We need the cross-beam that a stacker's lift cylinder stands on. Take the cylinder's axis as datum, with heights from the floor. The beam joins two legs whose inner faces are 155 mm to either side and which run from 18 to 68 mm high. Two 15 mm cheek plates lie against those faces and start 35 mm in front of the axis; they must join the beam too. The cylinder's 70 mm base sits at height 68 and has a central M12 thread, 24 deep, from below. A height encoder sits at the same level, with M5 screws 69 and 141 mm to the near side and tabs 4 thick. Behind, the drive unit swings past, so stay within 40 mm of the axis. Nothing may hang below the legs. The cylinder pushes down with up to 39 kN. Indoor use, 200 a year.

The beam is a short bridge with 39 kN in the middle, so it is solid S355 flat bar, 70 x 50, sawn to 310 mm to fit between the legs and welded to them. The 50 mm depth matches the legs, so top and underside run flush.

As a simply supported beam it sees 39 x 310 / 4 = 3.0 kN m. Taking the full 26.9 mm countersink out of the width leaves 43 x 50, which gives about 170 MPa, half of what the steel yields at.

The 35 mm in front of the axis meets the cheeks, and the 35 behind clears the drive unit. One M12 countersunk screw holds the cylinder from below, with its head flush so that nothing catches the floor. It only locates the cylinder, because the load presses the base down. Two M5 threads, 16 deep, take the encoder.

The model, in build123d:

```python
"""Cylinder beam. The origin is the beam's centre, on the cylinder's axis and 43 mm above the floor; +X is the front, -Y the near side."""

from build123d import *

X, Y, Z = Vector(1, 0, 0), Vector(0, 1, 0), Vector(0, 0, 1)
SIDES = (-1, 1)
CLEAR = {3: 3.4, 4: 4.5, 5: 5.5, 6: 6.6, 8: 9, 10: 11, 12: 13.5}  # clearance holes, ISO 273
LEG_Y = 195
LEG_W = 80
LEG_H = 50
BEAM_W = 70
RAM_X = -85
WIRE_AT = (RAM_X, -105)
WIRE_EAR = 36


def at(x, y, z, up=Z, right=None):
    """A place whose own Z points along up and whose own X points along right."""
    return Location(Plane((x, y, z), x_dir=right or (Y if abs(up.X) > 0.9 else X), z_dir=up))


def boss(d, length, *starts, way=Z, mode=Mode.ADD):
    with Locations(*[at(*start, way) for start in starts]):
        Cylinder(d / 2, length, align=(Align.CENTER, Align.CENTER, Align.MIN), mode=mode)


def bore(d, length, *starts, way=Z):
    boss(d, length, *starts, way=way, mode=Mode.SUBTRACT)


def level(points, z):
    return [(x, y, z) for x, y in points]


BEAM_HALF = LEG_Y - LEG_W / 2
BEAM_TAPS, BEAM_TAP_DEEP = [(0, WIRE_AT[1] + s * WIRE_EAR) for s in SIDES], 16
SUNK = {4: 8.96, 6: 13.44, 12: 26.88}  # ISO 10642

with BuildPart() as beam:
    with BuildSketch(Plane.XZ):
        Rectangle(BEAM_W, LEG_H)
    extrude(amount=BEAM_HALF, both=True)
    with Locations(at(0, 0, -LEG_H / 2, -Z)):
        CounterSinkHole(CLEAR[12] / 2, SUNK[12] / 2, counter_sink_angle=90)
    bore(5, BEAM_TAP_DEEP, *level(BEAM_TAPS, LEG_H / 2), way=-Z)

result = beam.part
```
